Our outdoor breaker's box is earthed by a cable lug on an M12 bolt at its front skirt. This part gives that bolt its thread.

The skirt is 3 mm stainless 304, upright and flat from 29 to 60 mm above the box's feet. The bolt's axis is square to it, 46 mm above the feet and 18 mm from the hood's end. The box is IP54, so the skirt may not be pierced.

The bolt is M12 x 20, of stainless steel. A marking tag and two washers take up 6 mm under its head, and the customer's lug comes on top of that. The bolt is tightened with a spanner on site, and must come undone again after ten years of weather at -40 to +40 °C.

Yearly need: 2,000.

The skirt is only 3 mm thick and must stay closed, so the thread has to stand outside it. I use a round boss of stainless 304, drilled and parted from 20 mm bar and welded to the skirt, which is the same steel. The skirt itself closes the back of the hole.

Twenty millimetres across leaves 4 mm of wall round the M12 thread, and fits the skirt's 31 mm flat with room for the seam.

The boss is 20 mm long, with 17 mm of thread from the outer end. Without a lug the bolt reaches 20 - 6 = 14 mm in, so it cannot bottom. A 4 mm lug still leaves 10 mm engaged. The last 3 mm stay at the 10.2 mm core size, for the tap's lead.

The thread is cut after welding, so the heat cannot distort it.

The boss alone does not ensure that the bolt comes undone again: a stainless bolt tightened dry in a stainless thread can gall and seize. So the bolt's thread is coated with nickel anti-seize paste before it is first screwed in, and again when the lug is fitted on site; the mounting instructions call for it. The paste goes on the thread only, as the faces that clamp the lug carry the earth current and stay clean. It also lowers the friction, so the bolt is tightened to the torque for a greased thread, not for a dry one.

The part in build123d (millimetres):

```python
"""Earth boss. z runs along the bolt's axis, outward from the skirt's outer face at z = 0."""

from build123d import *

PITCHES = {2.5: 0.45, 3: 0.5, 4: 0.7, 5: 0.8, 6: 1, 8: 1.25, 10: 1.5, 12: 1.75, 20: 2.5}
EARTH_BOSS_D = 20
EARTH_BOSS_L = 20
EARTH_TAP = 17
UP = (Align.CENTER, Align.CENTER, Align.MIN)


def core_drill(d, pitch=None):
    return round(d - (pitch or PITCHES[d]), 1)


with BuildPart() as boss:
    Cylinder(EARTH_BOSS_D / 2, EARTH_BOSS_L, align=UP)
    with Locations((0, 0, EARTH_BOSS_L)):
        CounterBoreHole(core_drill(12) / 2, 12 / 2, EARTH_TAP)  # tapped M12; the bolt goes in with nickel anti-seize paste

result = boss.part
```
